This is the left front corner post of a wooden drawer cabinet for a home office. Sizes in mm from the foot, the inner face (toward the drawers) and the front face.

- Length 789; outer face 45 from the inner face. The end rails' shoulders meet the rear face, 45 from the front.
- End rails and end panel enter the rear face over its whole height with tongues 10.8 thick and 11.5 long, centred 32.5 from the inner face.
- Three cross rails butt on the inner face, each with two 8 × 30 dowels: at heights 39.5 and 99.5, 10 from the front; and at heights 453 and 778, 12.5 and 32.5 from the front.
- A levelling foot screws in from below: T-nut with 10 barrel and 22 flange, M8 stud reaching 23.5 into the wood. The further forward it stands, the safer the cabinet is against tipping.
- Up to 1,400 N downward; heated rooms with seasonal damp.
- 1,500 a year.

The load is small for a post: 1,400 N on 45 × 45 mm, less the groove and two dowel holes, is 0.9 MPa. The joints decide the shape. I use ash, planed with 2 mm eased edges and sawn to length, with the grain upright.

One groove, 11 wide and 12 deep, runs the full length of the rear face. It takes rails and panel alike, so there are no stopped cuts, and it leaves 7 mm of wood outside.

The dowel holes are 18 deep, which gives the 30 mm dowels room for glue at both ends and stays 9 mm clear of the groove.

The foot's hole is 10 across and 26 deep, 18 mm from the front. On the post's centre line the T-nut's flange would come within 0.5 mm of the groove; here it clears it by more than 4 mm, and the foot stands further forward. The lowest dowel hole begins 9.5 mm above the end of this one.

The part in FreeCAD (millimetres):

```python
"""Base front post left."""

import FreeCAD as App
import Part
from FreeCAD import Vector

WIDTH, BASE_H = 864, 835
POST, EASE = 45, 2
INNER = WIDTH / 2 - POST  # half of the opening between the posts
GLIDE_H = 6  # under the case, with the levelling glides screwed home
PLY = 18
RECESS = 7  # of a panel behind its frame
GROOVE_W = PLY - RECESS
GROOVE_D = 12
TOP_T = 40
HEAD = BASE_H - TOP_T
POST_L = HEAD - GLIDE_H
END_T = RECESS + PLY
END_X = WIDTH / 2 - END_T / 2
SILL = 145
GLIDE_STUD = 25
NUT_D = 10
DOWEL_D = 8
DOWEL_HOLE = 18
DRAWER_RAIL_H = 22
RAIL_T = 20
PLINTH_H = SILL - GLIDE_H
RAILS = {  # dowels in the end of each rail: y, z
    "Plinth rail": [(RAIL_T / 2, PLINTH_H / 2 + z) for z in (-30, 30)],
    "Drawer rail": [(POST / 2 + y, DRAWER_RAIL_H / 2) for y in (-10, 10)],
}
OPENING = (HEAD - SILL) / 2 - DRAWER_RAIL_H
UPPER_SILL = SILL + OPENING + DRAWER_RAIL_H
GLIDE_Y = 18  # from the post's front face
FRAME = [  # the rails between the front posts: rail, z
    ("Plinth rail", GLIDE_H),
    ("Drawer rail", UPPER_SILL + OPENING),
    ("Drawer rail", SILL + OPENING),
]
DOWELS = [(y, z + dz - GLIDE_H) for rail, z in FRAME for y, dz in RAILS[rail]]

post = Part.makeBox(POST, POST, POST_L, Vector(-POST, 0, 0))
post = post.makeFillet(EASE, [e for e in post.Edges if e.BoundBox.ZLength > POST])

groove = Part.makeBox(
    GROOVE_W,
    GROOVE_D,
    POST_L,
    Vector(INNER - END_X - GROOVE_W / 2, POST - GROOVE_D, 0),
)
post = post.cut(groove)

dowel_holes = [
    Part.makeCylinder(DOWEL_D / 2, DOWEL_HOLE, Vector(0, y, z), Vector(-1, 0, 0))
    for y, z in DOWELS
]
post = post.cut(dowel_holes)

glide_hole = Part.makeCylinder(NUT_D / 2, GLIDE_STUD + 1, Vector(-POST / 2, GLIDE_Y, 0))
post = post.cut(glide_hole)

result = post
Part.show(result)
```
